This tray is the base of a toy ball launcher and carries everything else. Take z up from the table and x, y from the middle, port toward −y.

- Shell: four posts end at (±38.5, ±33), z 80. Its wavy edge meets the tray at z 18.5 to 30, radius 78 to 76.
- Chute: screws at (±12, −44), z 36; a 3.4 mm peg at (0, −13).
- Gearbox: feet at (−21, 23), (−21, 52) and (34, 47), z 33; a toe, 1.8 by 8 mm, at (9.9, 21), z 25.6.
- Four AA cells, loaded from below, between contacts 57 mm apart back to back. Their door has an M3 screw at (0, 36).
- On the +x side: a rocker switch, cut-out 13.5 by 8.5, and an 8 mm barrel socket.
- Wiring: the motor's receptacle, 5.4 by 7.6 mm and 10 long, is pressed in from above at (46, 15), z 15.5, and its leads leave toward the switch. The cells' leads are clipped at (44, −14).

All other screws are 2.6 x 10 tapping screws, and the shell's are driven from below. 600 g in all, used indoors, 50,000 a year.

One piece has to locate shell, chute, gearbox and cells, so I mould it in ABS with a 1.8 mm skin; 50,000 a year pays for the tool.

The cell bay lies in the middle, 60 by 57 mm at its roof, and opens downward. Low ribs part the cells, and grooves in the end walls hold the contacts.

The shell's posts end 80 mm up. Hollow towers rise to meet them, with wells that lead a driver up from below, so the 10 mm screw serves here too. Solid towers would sink and need very long screws.

Five hollow feet, 10 mm across, stand on a 65.5 mm radius. The tipping edge is then 65.5 × cos 36° = 53 mm from the middle; with four it would be 46.

Switch and socket need a flat seat on a round wall, so a panel stands at x = 76.4, and one slide in the mould forms it with its holes. Ribs 1.5 mm thick at the root steady the two rear gearbox posts.

The part in build123d (millimetres):

```python
"""Tray."""

import math
from build123d import *

WALL = 1.8
DRAFT = 0.6
SCREW_L = 10
PILOT_D, CLEAR_D, BOSS_D, WELL_D = 2.15, 3.0, 5.4, 6.0  # its pilot at the mouth, clear hole, boss and well
CONE_R, CONE_ANGLE = 81, 8.8  # radius at table level, and the slope of the side
LOWER_SEAM = [(0, 25), (43, 18.5), (92, 30), (140, 23), (180, 25)]  # degrees from the port, height of each crest and trough
TOWERS = [(x, y) for x in (-38.5, 38.5) for y in (-33, 33)]  # they tie the shell to the tray
TOWER_Z = 80
TOWER_DRAFT = 1
FLOOR_Z, FLOOR_R = 7, 63
BAND_OUT, BAND_IN, BAND_LOW, BAND_WAVE = 0.8, 0.6, 11, 0.6  # rim outside and inside the shell's edge; lowest edge, and its share of the seam's wave
BAND_TURN = [(-2.6, -0.6, (0.5, 0.9)), (-0.4, 1.3, (0.8, 0.5)), (0.45, 4, (0.95, 0.1))]  # its rounded edge: out, up, and the inward normal
FOOT_COUNT, FOOT_CIRCLE, FOOT_D, FOOT_ROUND, FOOT_WALL = 5, 65.5, 10, 3, 1.6
PANEL_X, PANEL_W, PANEL_Z, PANEL_TOP = 76.4, 37, 12.5, 34  # flat for the switch and the socket
SWITCH_Y, SOCKET_Y, CONTROL_Z = -7.5, 9.5, 21.5
CLIP_AT, CLIP_GAP, CLIP_D, CLIP_TOP = (44, -14), 1, 2.4, 18  # a pair of posts that holds the cells' leads
PLUG_AT, PLUG_LEDGE, POCKET_H, POCKET_WALL, POCKET_PLAY, LEAD_WAY = (46, 15), 15.5, 6, 1.2, 0.25, 3  # pocket for the motor's receptacle
BRACE_T, BRACE_TOP = 1.2, 24  # ribs that steady the gearbox's rear posts
CELL_PITCH = 14.8
BAY_X = 30
BAY_Y = 28.5
BAY_ROOF = 23.8
DOOR_X, DOOR_FRONT, DOOR_BACK, DOOR_SLIDE, DOOR_PLAY = 32, -35.8, 30.3, 2.8, 0.3
DOOR_SCREW, DOOR_EAR_W = (0, 36), 9
DOOR_TAB_X = 22
DOOR_TAB_W = 7
DOOR_TAB_L = 2.3
DOOR_TAB_PLAY = 0.2
DIVIDER_T, DIVIDER_H = 1.1, 3.5
SLIT_T, LIP_T, GROOVE_PLAY = 1, 1.2, 0.2  # each contact slides up a groove between the end wall and two lips
PLUS_GAP, MINUS_GAP = 6.4, 9  # between the lips: only a cell's pip reaches the plus contact (IEC 60086-5), and the cell stops short of the closed coil
MARK_Y, MARK_L, MARK_W, MARK_DEEP = 17, 6, 1.2, 0.3  # polarity signs, sunk in the roof
CAPTIVE_D = 3
CAPTIVE_THREAD = 3.5
CAPTIVE_ROOM = 0.3
INSERT_D, INSERT_L, INSERT_FLOOR = 4, 4, 0.9
CRUSH_D = 1.4
CRUSH_GRIP = 0.1
SEAT_Y = -13
CHUTE_SCREWS, CHUTE_FOOT_Z, CHUTE_PEG_D = [(-12, -44), (12, -44)], 36, 3.4
ACROSS = Location(Plane.YZ)
PARTITION = 9
GEAR_FLOOR = PARTITION + WALL
COVER_EARS = [(-21, 23), (-21, 52)]
FRAME_EAR = (34, 47)
EAR_Z = 33
EAR_T = 2.5
EARS = [*COVER_EARS, FRAME_EAR]
TOE_Y, TOE_W, TOE_PLAY, TOE_SEAT = 21, 8, 0.2, 3  # the frame's front foot, which stands in a socket on the cell bay
SWITCH_CUT_L = 13.5
SWITCH_CUT_W = 8.5
SOCKET_NECK = 8
SOCKET_FLATS = 7.3
CONTACT_W = 11.5
CONTACT_H = 12.5
TAG_W = 3.6
PLUG_W = 5.8
PLUG_T = 3.6
RECEPTACLE_WALL = 0.9


def tan(degrees):
    return math.tan(math.radians(degrees))


def polar(r, degrees, about=(0, 0)):
    return about[0] + r * math.cos(math.radians(degrees)), about[1] + r * math.sin(math.radians(degrees))


def bearing(a, b):
    return math.degrees(math.atan2(b[1] - a[1], b[0] - a[0]))


def peg(at, d, root, tip, draft=DRAFT):
    """A boss or a core pin along z: d across at its root, narrowing toward its tip."""
    plane = Plane((*at, root), x_dir=(1, 0, 0), z_dir=(0, 0, math.copysign(1, tip - root)))
    length = abs(tip - root)
    return Solid.make_cone(d / 2, d / 2 - length * tan(draft), length, plane) if draft else Solid.make_cylinder(d / 2, length, plane)


def pegs(places, d, root, tip, draft=DRAFT):
    return [peg(at, d, root, tip, draft) for at in places]


def root_d(tip_d, length, draft=DRAFT):
    return tip_d + 2 * length * tan(draft)


def drafted(sketch, root, tip, draft=DRAFT):
    """A sketch raised along z: true to size at its root, narrowing toward its tip."""
    solids = []
    for face in sketch.faces():
        face = face if face.normal_at().Z > 0 else Face(face.outer_wire()).mirror(Plane.XY)
        solid = Solid.extrude(face, (0, 0, abs(tip - root)))
        if draft:
            solid = solid.draft(solid.faces().filter_by(Plane.XY, reverse=True), Plane.XY, draft)
        solids.append(Pos(0, 0, root) * (solid if tip > root else solid.mirror(Plane.XY)))
    return solids[0] if len(solids) == 1 else Compound(solids)


def oblong(x0, x1, y0, y1, corner=0):
    with BuildSketch(mode=Mode.PRIVATE) as outline:
        with Locations(((x0 + x1) / 2, (y0 + y1) / 2)):
            RectangleRounded(abs(x1 - x0), abs(y1 - y0), corner) if corner else Rectangle(abs(x1 - x0), abs(y1 - y0))
    return outline.sketch


def block(x0, x1, y0, y1, root, tip, draft=0, corner=0):
    return drafted(oblong(x0, x1, y0, y1, corner), root, tip, draft)


def rounded(corners, grow=0):
    """A polygon of (x, y, corner radius), anticlockwise, grown all round."""
    with BuildSketch(mode=Mode.PRIVATE) as outline:
        Polygon(*[c[:2] for c in corners], align=None)
        for x, y, r in corners:
            if r:
                fillet(outline.vertices().sort_by_distance((x, y, 0))[0], r)
        if grow:
            offset(amount=grow, kind=Kind.INTERSECTION)
    return outline.sketch


def screw_well(at, mouth, seat, draft):
    """A hollow tower that leads a screw from the mouth to the seat: its outside, and what is cored out of it."""
    floor = seat - math.copysign(WALL, seat - mouth)
    well = root_d(WELL_D, abs(floor - mouth), draft)
    inside = mouth + math.copysign(WALL / 2, seat - mouth)
    return peg(at, well + 3, inside, seat, draft), [peg(at, well, mouth, floor, draft), peg(at, CLEAR_D, floor, seat, 0)]


def cone_r(z):
    return CONE_R - z * tan(CONE_ANGLE)


def wavy(place):
    """A closed curve round the base, one wave from each crest to the next trough; place gives its radius and height from the seam's height."""
    knots = [(-90 - away, z) for away, z in LOWER_SEAM[:0:-1]] + [(-90 + away, z) for away, z in LOWER_SEAM]
    waves = []
    for (a0, z0), (a1, z1) in zip(knots, knots[1:]):
        stations = [(a0 + (a1 - a0) * k / 5, *place(z0 + (z1 - z0) * (1 - math.cos(math.pi * k / 5)) / 2)) for k in range(6)]
        tangents = [(*polar(r * math.radians(a1 - a0) / 5, a + 90), 0) for a, r, _ in stations[::5]]
        waves.append(Edge.make_spline([(*polar(r, a), z) for a, r, z in stations], tangents, parameters=list(range(6)), scale=False))
    return Wire(waves)


def skinned(*runs):
    """The solid inside runs of such curves, each run lofted smoothly; the first and the last curve are flat."""
    runs = [[wavy(place) for place in run] for run in runs]
    faces = [face for run in runs for face in Shell.make_loft(run, ruled=len(run) == 2).faces()]
    solid = Solid(Shell([Face(runs[0][0]), *faces, Face(runs[-1][-1])])).fix()
    return solid if solid.volume > 0 else Solid(solid.wrapped.Reversed())


def band(inset):
    """The tray's skin from the floor up to the seam, in three runs: bowl, rounded edge, upright band."""
    def low(seam):
        return BAND_LOW + BAND_WAVE * (seam - LOWER_SEAM[1][1])

    def edge(out, up, part):
        return lambda s: (cone_r(s) + out - inset * part[0], low(s) + up + inset * part[1])

    def floor(s):
        return FLOOR_R - inset * 0.3, FLOOR_Z + inset

    def rim(s):
        return cone_r(s) + BAND_OUT - (BAND_OUT + BAND_IN) * inset / WALL, s

    turn = [edge(*station) for station in BAND_TURN]
    return [floor, turn[0]], turn, [turn[-1], rim]


def under_lower_seam(lift):
    rings = [lambda s: (CONE_R + 5, 0), lambda s: (CONE_R + 5, s + lift), lambda s: (FLOOR_R, s + lift), lambda s: (FLOOR_R - 3, 5)]
    return skinned(*zip(rings, rings[1:]))


def tray_feet():
    return [polar(FOOT_CIRCLE, 360 / FOOT_COUNT * k) for k in range(FOOT_COUNT)]


def foot(at, inset):
    with BuildPart(mode=Mode.PRIVATE) as stud:
        add(peg(at, root_d(FOOT_D - 2 * inset, 18 - inset, 1.5), 18 + inset, inset, 1.5))
        fillet(stud.edges().sort_by(Axis.Z)[0], FOOT_ROUND - inset)
    return stud.part


def tray_room(inset=WALL):
    """The bowl inside the tray's skin, standing well proud of the rim."""
    runs = band(inset)
    return skinned(*runs, [runs[-1][-1], lambda s: (FLOOR_R, 45)])


def panel_pod(inset):
    return block(FLOOR_R - 6 - inset, PANEL_X - inset + (0.15 if inset else 0.4), -PANEL_W / 2 + inset, PANEL_W / 2 - inset, PANEL_TOP + inset, PANEL_Z + inset, DRAFT, 2.5 - inset)


def door_outline(grow=0, slide=0):
    x, ear, back = DOOR_X + grow, DOOR_EAR_W / 2 + grow, DOOR_BACK + grow + slide
    tip, front, r = DOOR_SCREW[1] + ear + slide, DOOR_FRONT - grow, 1.5 + grow
    return rounded([(-x, front, r), (x, front, r), (x, back, r), (ear, back, 1), (ear, tip, 3), (-ear, tip, 3), (-ear, back, 1), (-x, back, r)])


def cell_x(k):
    return (k - 1.5) * CELL_PITCH


def panel_holes(inner=PANEL_X - WALL - 0.4, outer=PANEL_X + 3):
    """Cut-outs for the rocker switch and the barrel socket."""
    with BuildSketch(mode=Mode.PRIVATE) as holes:
        with Locations((SOCKET_Y, CONTROL_Z)):
            Circle(SOCKET_NECK / 2 + 0.1)
            Rectangle(SOCKET_NECK + 1, SOCKET_FLATS + 0.2, mode=Mode.INTERSECT)
        with Locations((SWITCH_Y, CONTROL_Z)):
            Rectangle(SWITCH_CUT_L + 0.2, SWITCH_CUT_W)
    return ACROSS * drafted(holes.sketch, inner, outer, 0)


def tray_wells():
    return [screw_well(at, FLOOR_Z, TOWER_Z, TOWER_DRAFT) for at in TOWERS] + [screw_well(at, FLOOR_Z, CHUTE_FOOT_Z, TOWER_DRAFT) for at in CHUTE_SCREWS]


def door_tab_windows(top):
    y = DOOR_FRONT - DOOR_TAB_L - 0.5
    return [block(x - DOOR_TAB_W / 2 - DOOR_PLAY, x + DOOR_TAB_W / 2 + DOOR_PLAY, y, -BAY_Y - WALL - 0.4, FLOOR_Z + WALL - DOOR_TAB_PLAY, top) for x in (-DOOR_TAB_X, DOOR_TAB_X)]


def plus_side(k):
    """The end wall that a cell's plus pole faces."""
    return 1 if k % 2 else -1


CONTACT_PLACES = [(k, -1, 1) for k in range(4)] + [(k, 1, 2) for k in (0.5, 2.5)]  # cell, end wall, poles


def contact_width(poles):
    return CONTACT_W + (poles - 1) * CELL_PITCH


def tag_slits():
    return [block(cell_x(k) - TAG_W / 2, cell_x(k) + TAG_W / 2, side * BAY_Y, side * (BAY_Y - SLIT_T), BAY_ROOF - 0.5, BAY_ROOF + WALL + 0.5) for k, side, _ in CONTACT_PLACES]


def contact_grooves():
    """A ledge on each end wall, with a groove for each contact and a gap between the lips for each pole."""
    bottom, lean, face = BAY_ROOF - CONTACT_H, CONTACT_H * tan(DRAFT), BAY_Y - SLIT_T - LIP_T
    with BuildPart(mode=Mode.PRIVATE) as ledges:
        add([block(-BAY_X - 1, BAY_X + 1, side * face, side * (BAY_Y + 1), BAY_ROOF, bottom, DRAFT) for side in (-1, 1)])
        for k, side, poles in CONTACT_PLACES:
            half = contact_width(poles) / 2 + GROOVE_PLAY + lean
            add(block(cell_x(k) - half, cell_x(k) + half, side * (BAY_Y - SLIT_T - lean), side * (BAY_Y + 2), bottom, BAY_ROOF, DRAFT), mode=Mode.SUBTRACT)
        for k in range(4):
            for side in (-1, 1):
                half = (PLUS_GAP if side == plus_side(k) else MINUS_GAP) / 2 + lean / 2
                add(block(cell_x(k) - half, cell_x(k) + half, side * (face - 1), side * BAY_Y, bottom, BAY_ROOF, DRAFT), mode=Mode.SUBTRACT)
    return ledges.part


def polarity_marks():
    with BuildSketch(mode=Mode.PRIVATE) as marks:
        for k in range(4):
            with Locations((cell_x(k), -MARK_Y), (cell_x(k), MARK_Y)):
                Rectangle(MARK_L, MARK_W)
            with Locations((cell_x(k), plus_side(k) * MARK_Y)):
                Rectangle(MARK_W, MARK_L)
    return drafted(marks.sketch, BAY_ROOF, BAY_ROOF + MARK_DEEP, 0)


CAPTIVE_POCKET = FLOOR_Z + WALL + CAPTIVE_THREAD + CAPTIVE_ROOM
INSERT_TOP = CAPTIVE_POCKET + INSERT_FLOOR + INSERT_L
PILOT_END = EAR_Z + EAR_T - SCREW_L - 0.6


def captive_way(grow, root, tip):
    """The room in which the loosened screw slides along with the door."""
    (x, y), r = DOOR_SCREW, CAPTIVE_D / 2 + CAPTIVE_ROOM + grow
    return block(x - r, x + r, y - r, y + r + DOOR_SLIDE, root, tip, DRAFT, r - 0.2)


def post_braces():
    """Ribs from the gearbox's rear posts to the cell bay, and to the nearest tower."""
    runs = [(COVER_EARS[1], (COVER_EARS[1][0], BAY_Y + WALL / 2)), (FRAME_EAR, TOWERS[-1])]
    return [Location(a, bearing(a, b)) * block(0, math.dist(a, b), -BRACE_T / 2 - 0.15, BRACE_T / 2 + 0.15, FLOOR_Z + WALL - 0.5, BRACE_TOP, DRAFT) for a, b in runs]


def toe_socket(grow, root, tip, draft):
    return block(PARTITION - grow, GEAR_FLOOR + grow, TOE_Y - TOE_W / 2 - grow, TOE_Y + TOE_W / 2 + grow, root, tip, draft)


def receptacle_outline(grow=0):
    x, y = PLUG_T / 2 + RECEPTACLE_WALL + grow, PLUG_W / 2 + RECEPTACLE_WALL + grow
    return oblong(-x, x, -y, y, 0.4)


def plug_pocket():
    """The receptacle is pressed between six ribs onto a ledge; its leads leave under that, toward the switch."""
    floor, top = FLOOR_Z + WALL, PLUG_LEDGE + POCKET_H
    x, y = (size / 2 + RECEPTACLE_WALL + (CRUSH_D - CRUSH_GRIP) / 2 for size in (PLUG_T, PLUG_W))
    with BuildPart(mode=Mode.PRIVATE) as pocket:
        add(drafted(receptacle_outline(POCKET_PLAY + POCKET_WALL + 0.15), floor - 0.5, top))
        add(drafted(receptacle_outline(POCKET_PLAY), top, PLUG_LEDGE), mode=Mode.SUBTRACT)
        add(drafted(receptacle_outline(-0.5), PLUG_LEDGE, floor), mode=Mode.SUBTRACT)
        add(block(0, PLUG_W, -LEAD_WAY / 2, LEAD_WAY / 2, top, floor, DRAFT), mode=Mode.SUBTRACT)
        for at in [(0, -y), (0, y), *[(side * x, end * (LEAD_WAY + CRUSH_D + 0.4) / 2) for side in (-1, 1) for end in (-1, 1)]]:
            add([peg(at, CRUSH_D, PLUG_LEDGE, top - 1.5, 0), peg(at, CRUSH_D, top - 1.5, top - 0.5, 20)])
    return Pos(*PLUG_AT) * pocket.part


def clip_posts(at, across, root, tip):
    return pegs([polar(side * (CLIP_GAP + CLIP_D) / 2, across, at) for side in (-1, 1)], CLIP_D, root, tip)


def bay(grow, bottom, top):
    """The cell bay, BAY_X by BAY_Y each way at its roof."""
    grow += (BAY_ROOF - bottom) * tan(DRAFT)
    return block(-BAY_X - grow, BAY_X + grow, -BAY_Y - grow, BAY_Y + grow, bottom, top, DRAFT, 0.6 + grow)


def tray_cores():
    """The wells, the gearbox posts' pilots, and the way and the insert's seat for the door's screw."""
    seat = INSERT_TOP - INSERT_L
    door = [captive_way(0.05, FLOOR_Z + WALL, CAPTIVE_POCKET), peg(DOOR_SCREW, CAPTIVE_D + CAPTIVE_ROOM, CAPTIVE_POCKET, seat, 0), peg(DOOR_SCREW, INSERT_D, seat, INSERT_TOP, 0)]
    return [core for _, cores in tray_wells() for core in cores] + pegs(EARS[1:], PILOT_D + 0.8, FLOOR_Z, PILOT_END) + pegs(EARS, PILOT_D, EAR_Z, PILOT_END) + door


def panel_flat():
    """The face that switch and socket seat on."""
    return block(PANEL_X, PANEL_X + 40, -PANEL_W / 2 - 2, PANEL_W / 2 + 2, PANEL_Z - 2, PANEL_TOP)


inner, roof = FLOOR_Z + WALL, BAY_ROOF + WALL
outside, inside = band(0), band(WALL)
with BuildPart() as pod:
    add(panel_pod(0))
    add(under_lower_seam(-0.1), mode=Mode.INTERSECT)
    add(tray_room(WALL / 2) & block(0, PANEL_X - WALL - 0.5, -PANEL_W, PANEL_W, 0, 50), mode=Mode.SUBTRACT)
with BuildPart() as fittings:
    add(drafted(door_outline(DOOR_PLAY + WALL, DOOR_SLIDE), inner - 0.5, inner + WALL, 0))
    add(bay(WALL, inner, roof))
    add([captive_way(WALL - 0.2, inner, CAPTIVE_POCKET + WALL), peg(DOOR_SCREW, 2 * INSERT_D, inner, INSERT_TOP)])
    add(block(-BRACE_T / 2, BRACE_T / 2, BAY_Y + WALL / 2, DOOR_SCREW[1], inner, INSERT_TOP - 0.5, DRAFT))
    add([tower for tower, _ in tray_wells()])
    add([peg(at, root_d(BOSS_D + 0.2, EAR_Z - root), root - 0.6, EAR_Z) for at, root in zip(EARS, (roof, inner, inner))])
    add(post_braces())
    add(peg((0, SEAT_Y), CHUTE_PEG_D + 3, roof - 0.5, roof + 3))
    add(toe_socket(TOE_PLAY + POCKET_WALL + 0.3, roof - 0.5, roof + TOE_SEAT, DRAFT))
    add(toe_socket(TOE_PLAY + TOE_SEAT * tan(5), roof + TOE_SEAT, roof, 5), mode=Mode.SUBTRACT)
    add([*clip_posts(CLIP_AT, 90, inner - 0.5, CLIP_TOP), plug_pocket()])
with BuildPart() as tray:
    add(skinned(*outside, [outside[-1][-1], inside[-1][-1]], *[run[::-1] for run in inside[::-1]]))
    add([foot(at, 0) - tray_room(WALL / 2 + 0.1) for at in tray_feet()])
    add(pod.part)
    add(panel_pod(WALL), mode=Mode.SUBTRACT)
    add([foot(at, FOOT_WALL) for at in tray_feet()], mode=Mode.SUBTRACT)
    add([panel_flat(), panel_holes()], mode=Mode.SUBTRACT)
    add(fittings.part)
    add(drafted(door_outline(DOOR_PLAY, DOOR_SLIDE), FLOOR_Z - 1, inner, 0), mode=Mode.SUBTRACT)
    add(bay(0, FLOOR_Z, BAY_ROOF), mode=Mode.SUBTRACT)
    add(contact_grooves())
    reach = BAY_Y - SLIT_T - LIP_T / 2
    add([block(x - DIVIDER_T / 2, x + DIVIDER_T / 2, -reach, reach, BAY_ROOF, BAY_ROOF - DIVIDER_H, 1) for x in (-CELL_PITCH, 0, CELL_PITCH)])
    add([polarity_marks(), *tag_slits(), *door_tab_windows(inner + WALL + 1), *tray_cores()], mode=Mode.SUBTRACT)
    add(peg((0, SEAT_Y), CHUTE_PEG_D + 0.3, roof + 3, roof, 1), mode=Mode.SUBTRACT)

result = tray.part
```
